Design one lid that closes either end of a worm gearbox whose output shaft passes right through. Measure from the housing's end face.

- Housing: 63 mm bore, 84 mm round end, four M4 threads on a 73 mm circle.
- Bearing: 6904 (20 × 37 × 9), lying from the face to 9 mm inside. At one end it must be held both ways; at the other it must slide along the shaft with the clutch's cone, up to 2.5 mm inward as the clutch wears.
- Shaft seal: 32 mm outside, 4 or 5 mm long, starting 2 mm outside the face.
- Encoder board at one end: seated 7 mm outside, 48 mm across, two M2.5 screws on a 42 mm circle.
- Rotating parts inside: 32 mm across from 11 mm inside the face, 50 mm across from 14 mm.

When the drive's clutch slips, the bearing sees about 2.6 kN radially and 0.9 kN along the shaft. The gearbox stands in a dry hull, and its grease must not reach the electronics there. We need 160 a year.

Bearing, seal and housing spigot must share one axis, so this is a turned part in 6061-T6, with the screw holes drilled afterwards.

A 62.96 mm spigot, 2 mm long, centres it in the housing. Flange sealant under the rim keeps the grease in at that joint. The 37 mm seat reaches 9 mm inward in a 50 mm nose, so the whole bearing is supported: 2.6 kN over 37 × 9 mm is about 8 MPa. The bore then steps down to 32 mm. That step stops the bearing from moving outward, and the same bore takes either seal.

One lid has to serve both ends. Three M3 threads on a 44 mm circle in the nose take screws and wide washers, 9 mm across, that reach 1 mm over the bearing's edge and trap it where it must be fixed. At the other end they stay empty and the bearing slides. After its full 2.5 mm, 6.5 mm of it still lies in the seat, at about 11 MPa.

The rim is only 4 mm thick, with four countersunk M4 holes. A 48 mm boss rises 3 mm above it to house the seal and give the encoder board its face, with two M2.5 threads.

The part in build123d (millimetres):

```python
"""Clutch lid. Closes a flipper gearbox. On one side three washers keep the 6904 bearing in its H7 seat; on the other the bearing follows the clutch's cone.
The origin lies in the middle of the gearbox: the housing's end face is at z = 25, and +Z points outward."""

import math
from build123d import *

BARREL_R = 42
BOX_HALF = 25
BOX_FACE = 32
WHEEL_HALF = 16
PLATE_PCD = 73
KEEPER_PCD = 44
FLIPPER_HEAD_PCD = 42
LID_RIM = 4
CLEARANCE = {2.5: 2.9, 3: 3.4, 4: 4.5, 5: 5.5, 6: 6.6}
PITCH = {2.5: 0.45, 3: 0.5, 4: 0.7, 5: 0.8, 6: 1, 10: 1.5, 12: 1.5}
Z = Vector(0, 0, 1)
BELOW = (Align.CENTER, Align.CENTER, Align.MAX)
CUT = Mode.SUBTRACT


def polar(radius, angle):
    return radius * math.cos(math.radians(angle)), radius * math.sin(math.radians(angle))


def ring(pcd, count, start=0):
    return [polar(pcd / 2, start + 360 * k / count) for k in range(count)]


def at_z(z, spots):
    return [(x, y, z) for x, y in spots]


def half_section(*corners):
    """Half of a turned piece, as (diameter, z); a third number chamfers that corner."""
    with BuildSketch(Plane.XZ) as sketch:
        Polygon(*[(corner[0] / 2, corner[1]) for corner in corners], align=None)
        for d, z, size in (corner for corner in corners if len(corner) > 2):
            chamfer(sketch.vertices().sort_by_distance((d / 2, z))[0], size)
    return sketch.sketch


def holes(spots, out, d, depth, lead_in=0):
    """Holes whose mouths lie at the spots and look along `out`."""
    with Locations(*[Plane(spot, z_dir=out).location for spot in spots]):
        Cylinder(d / 2, depth, align=BELOW, mode=CUT)
        if lead_in:
            Cone(d / 2, d / 2 + lead_in, lead_in, align=BELOW, mode=CUT)


def tapped(spots, out, d, depth, pitches=3):
    """Blind threads, drilled some pitches deeper."""
    holes(spots, out, d, depth)
    holes(spots, out, d - PITCH[d], depth + pitches * PITCH[d])


def countersunk(spots, out, d, depth):
    holes(spots, out, CLEARANCE[d], depth, (2.24 * d - CLEARANCE[d]) / 2)  # ISO 10642 head


rim = BOX_HALF + LID_RIM
with BuildPart() as piece:
    revolve(half_section((37, WHEEL_HALF, 0.5), (50, WHEEL_HALF, 0.5), (50, BOX_HALF - 2), (62.96, BOX_HALF - 2, 0.5), (62.96, BOX_HALF), (2 * BARREL_R, BOX_HALF),
                         (2 * BARREL_R, rim, 0.5), (48, rim), (48, BOX_FACE, 0.5), (32, BOX_FACE, 0.3), (32, BOX_HALF), (37, BOX_HALF)), Axis.Z)
    countersunk(at_z(rim, ring(PLATE_PCD, 4, 45)), Z, 4, LID_RIM)
    tapped(at_z(WHEEL_HALF, ring(KEEPER_PCD, 3, 90)), -Z, 3, 7)
    tapped(at_z(BOX_FACE, ring(FLIPPER_HEAD_PCD, 2)), Z, 2.5, 4.5)

result = piece.part
```
